This is the cantilever that carries the sampler's probe out over the rack and encloses its screw drive. We need 800 a year.

Datum: the drive screw's axis, z up, distances measured forward from the lift rods. The head's spigot is 16.3 wide and z -22.8 to 13.3; it runs from 9 to 31.5, and its lower part to 58. It has M3 threads underneath at 18.5 and 27. Beside it the heads of two motor screws reach forward to 11.5, and inward to x ±9.25. An end cap of the same section sits from 192 to 200, with an M3 thread underneath at 196. The sliding parts inside stay within x ±7.9 and z -21.8 to 13.3. Their neck, 8.4 high about z 0, comes out on the left and travels between 49 and 187; outside it carries a plate, whose near face is at x -10.5. It is already on its rails when the arm goes on from the front. The worst load is 21 N up at 181, 16.5 left of the axis. Acid splashes.

The section is the same from end to end, so I extrude it in 6063, saw it to 188 mm, mill the slot and drill the holes. It starts at 14, 2.5 past the screw heads. Acid can get in through the slot, so the arm is electrocoated all over, 0.02 thick, and then painted outside with the bore masked. The bore is 16.6 x 36.6, leaving 0.15 each side of the spigot, or 0.13 with the coat.

Outside it is 20 x 42, with 1.7 mm sides, and before paint it clears the plate by 0.5. At the spigot's end the moment is 21 x 149.5 = 3,140 N mm. With a second moment of about 51,600 mm⁴ that is 1.3 MPa, so bending doesn't decide the wall.

The load also twists the arm, and the slot leaves the section open. Its shear centre is about 21 right of the axis, so the torque is 21 x 37.5 = 790 N mm. With a torsion constant of about 300 mm⁴ that is 790 x 2.7 / 300 = 7 MPa, more than in bending but still small for 6063. The twist over the slot's length is 0.9° at most.

Top and bottom are crowned, 2.7 thick in the middle. That is where the cap's countersunk screw sits, and its head needs 1.8 of depth.

The slot in the left wall is 9.6 high, 0.6 clear above and below the neck. It stops at 189, 2 past the neck, and the last 13 mm stay closed to tie the walls. At the root it runs out, because the arm has to slide on over the neck.

The model, in CadQuery:

```python
"""Arm. The origin is the brief's datum, but y points back: distances forward are negative here, and left is -x."""

import cadquery as cq

ARM_W, ARM_SIDE, ARM_H, ARM_MID = 20, 40.8, 42, -4.5
ARM_IN_W, ARM_IN_H, ARM_IN_R = 16.6, 36.6, 0.5
ARM_ROOT, ARM_TIP, ARM_SLOT_H, ARM_SLOT_END, ARM_SLOT_R = -14, -202, 9.6, -189, 2.5
ARM_SCREWS_Y, CAP_SUNK, ARM_CAP_T = (-18.5, -27), 2, 8
Y_CAP = ARM_TIP + CAP_SUNK + ARM_CAP_T
CLEAR = {2.5: 2.9, 3: 3.4, 4: 4.5, 5: 5.5}
SUNK_HEAD = 6.72
HEAD_SUNK = 0.1
BELOW = 0.2  # the holes start this far below the crowned underside


def arm_extrusion():
    """The extrusion: flat sides, crowned top and bottom."""
    w, side, length = ARM_W / 2, ARM_SIDE / 2, ARM_ROOT - ARM_TIP
    root = cq.Workplane("XZ", origin=(0, ARM_ROOT, ARM_MID))
    outside = (
        root.moveTo(-w, -side)
        .threePointArc((0, -ARM_H / 2), (w, -side))
        .lineTo(w, side)
        .threePointArc((0, ARM_H / 2), (-w, side))
        .close()
        .extrude(length)
        .edges("|Y")
        .fillet(0.6)
    )
    inside = root.rect(ARM_IN_W, ARM_IN_H).extrude(length).edges("|Y").fillet(ARM_IN_R)
    return outside.cut(inside)


# The slot in the left wall, open at the root
slot = (
    cq.Workplane("YZ", origin=(-ARM_IN_W / 2, ARM_SLOT_END + 100, 0))
    .rect(200, ARM_SLOT_H)
    .extrude(-3)
    .edges("|X")
    .fillet(ARM_SLOT_R)
)

# Seen from below, with local x along y
underside = cq.Workplane("YX", origin=(0, 0, ARM_MID - ARM_H / 2 - BELOW))

result = (
    arm_extrusion()
    .cut(slot)
    .copyWorkplane(underside)
    .pushPoints([(y, 0) for y in ARM_SCREWS_Y])
    .hole(CLEAR[3], 3 + BELOW)
    .copyWorkplane(underside)
    .pushPoints([(Y_CAP - ARM_CAP_T / 2, 0)])
    .cskHole(CLEAR[3], SUNK_HEAD + 2 * HEAD_SUNK + 2 * BELOW, 90, 3 + BELOW)
)
```
